- Turned 90 degrees by a load port's key, it moves two opposed latch arms in a wafer box's door. 120,000 a year.
- Datum: key axis; depth z from the door's face. Angles run clockwise seen from in front, from 3 o'clock on the right-hand key and from 9 o'clock on the left.
- Key head 13 x 4, upright when locked; at most 1.7 N m.
- Arm pins: 6 across, z 6 to 10, moving on an upright line through the axis, 30.5 out when locked and 23.1 when open. Each resists with 40 N; vibration must not open them.
- Arms lie behind z 10.
- Bearing bore in the housing: 20.2 across, z 8 to 14.5.
- Cover in front: back face z 3. Its stops, radius 39 to 42 and z 3 to 5.7, meet a 6 wide lug at 230 degrees (locked) and 320 (open). Its detent ramps rest at 113 and 203 degrees, with crests at radius 45.3 some 10 degrees inside them.
- No grease, no abrasive dust.

Running dry against plastic calls for acetal, here a bearing grade with PTFE and no glass fibre.

Two tracks on a 2.5 mm disc take the pins. Each is an arc of 24 mm radius centred 6.5 mm off the axis. It reaches 30.5 mm at the locked end, where it lies square to the arm, so the arm's load has no lever to turn the cam. At the steepest place two arms of 40 N need about 2 x 40 x 6.5 = 0.52 N m before friction. Tracks are 6.25 mm wide for 6 mm pins.

The 20 mm hub is cored beside the key socket to keep walls even. The socket has a lead-in.

A leaf 2.6 mm thick carries the detent nose round the rim. The crest pushes it in by about 3 mm, which strains it by some 1 %. At both ends it rests unloaded, so it does not creep. The crest lies beyond the key's 6 degrees of backlash. A separate lug takes the stop, not the leaf.

The part in CadQuery (millimetres):

```python
"""Cam."""

from math import radians, tan
import cadquery as cq

PLAY, SNUG, DRAFT, FINE_DRAFT = 0.2, 0.04, 1, 0.6
COVER_T = 3
KEY_SLOT = (5.3, 14)
TRAY_FLOOR = 14.5
CAM_R, CAM_T, HUB_D, THROW, ECCENTRIC, PIN_D, LUG_W, LUG_ANGLE = 38, 2.5, 20, 24, 6.5, 6, 6, 230
LEAF_R, LEAF_T, LEAF_H, LEAF_ARC, ORBIT, NOSE_D = 43.5, 2.6, 4, (64, 113), 46.2, 4  # detent leaf and its nose
LATCH_Z = 10
CAM_Z = COVER_T + PLAY


def slope(angle):
    return tan(radians(angle))


def level(z):
    return cq.Workplane("XY", origin=(0, 0, z))


def turn(body, angle):
    return body.rotate((0, 0, 0), (0, 0, 1), angle)


def pair(body):
    """A body and its copy half a turn round the cam's axis."""
    return body.union(turn(body, 180))


def arc_slot(r, first, last, width, start, end, taper=0):
    """A round-ended slot along an arc about z, from height start to end and narrowing toward end."""
    wide = width / 2
    narrow = wide - abs(end - start) * slope(taper)
    section = [(r - wide, start), (r + wide, start), (r + narrow, end), (r - narrow, end)]
    slot = turn(cq.Workplane("XZ").polyline(section).close().revolve(last - first, (0, 0), (0, 1)), first)
    for side, angle in ((-1, first), (1, last)):  # round ends
        half = [(r, start), (r + side * wide, start), (r + side * narrow, end), (r, end)]
        slot = slot.union(turn(cq.Workplane("XZ").polyline(half).close().revolve(180, (r, 0), (r, 1)), angle))
    return slot


def make_cam():
    back, crown = CAM_Z + CAM_T, LATCH_Z - PLAY
    path = (THROW, -19, 93)
    cam = level(CAM_Z).circle(CAM_R).extrude(CAM_T)
    cam = cam.union(turn(level(CAM_Z).center(CAM_R, 0).rect(8, LUG_W).extrude(CAM_T), LUG_ANGLE))  # stop lug

    # detent leaf on its stem, and its nose
    root, tip = LEAF_ARC
    stem = turn(level(CAM_Z).center(CAM_R + 2.2, 0).slot2D(9, 4).extrude(LEAF_H), root)
    leaf = arc_slot(LEAF_R, root, tip, LEAF_T, CAM_Z, CAM_Z + LEAF_H)
    nose = turn(level(CAM_Z).center(ORBIT, 0).circle(NOSE_D / 2).extrude(LEAF_H), tip)
    cam = cam.union(stem.union(leaf).union(nose))

    # two eccentric tracks that end at dead centre, so that a pull on the door cannot turn the cam
    walls = arc_slot(*path, PIN_D + 4.4, back, crown, DRAFT).translate((0, ECCENTRIC, 0))
    tracks = arc_slot(*path, PIN_D + 0.25, crown, back, FINE_DRAFT).translate((0, ECCENTRIC, 0))
    cam = cam.union(pair(walls)).cut(pair(tracks))

    # cored hub round the socket for the key's head (SEMI E62), which has a lead-in
    cam = cam.union(level(back).circle(HUB_D / 2).extrude(TRAY_FLOOR - SNUG - back, taper=FINE_DRAFT))
    depth = TRAY_FLOOR - back
    core_r, web = HUB_D / 2 - 2, KEY_SLOT[0] / 2 + 2
    draw = depth * slope(DRAFT)
    core = cq.Workplane(obj=cq.Solid.makeCone(core_r - draw, core_r, depth, cq.Vector(0, 0, back)))
    rib = (
        cq.Workplane("XZ")
        .polyline([(-web - draw, back), (web + draw, back), (web, TRAY_FLOOR), (-web, TRAY_FLOOR)])
        .close()
        .extrude(HUB_D / 2, both=True)
    )
    cam = cam.cut(core.cut(rib))
    socket = (
        level(TRAY_FLOOR)
        .rect(KEY_SLOT[0] + 0.25, KEY_SLOT[1] + 0.25)
        .extrude(TRAY_FLOOR - COVER_T, taper=FINE_DRAFT)
        .mirror("XY", (0, 0, TRAY_FLOOR))
    )
    lead_in = level(CAM_Z).rect(KEY_SLOT[0] + 1.4, KEY_SLOT[1] + 1.4).extrude(1, taper=40)
    return cam.cut(socket).cut(lead_in)


result = make_cam()
```
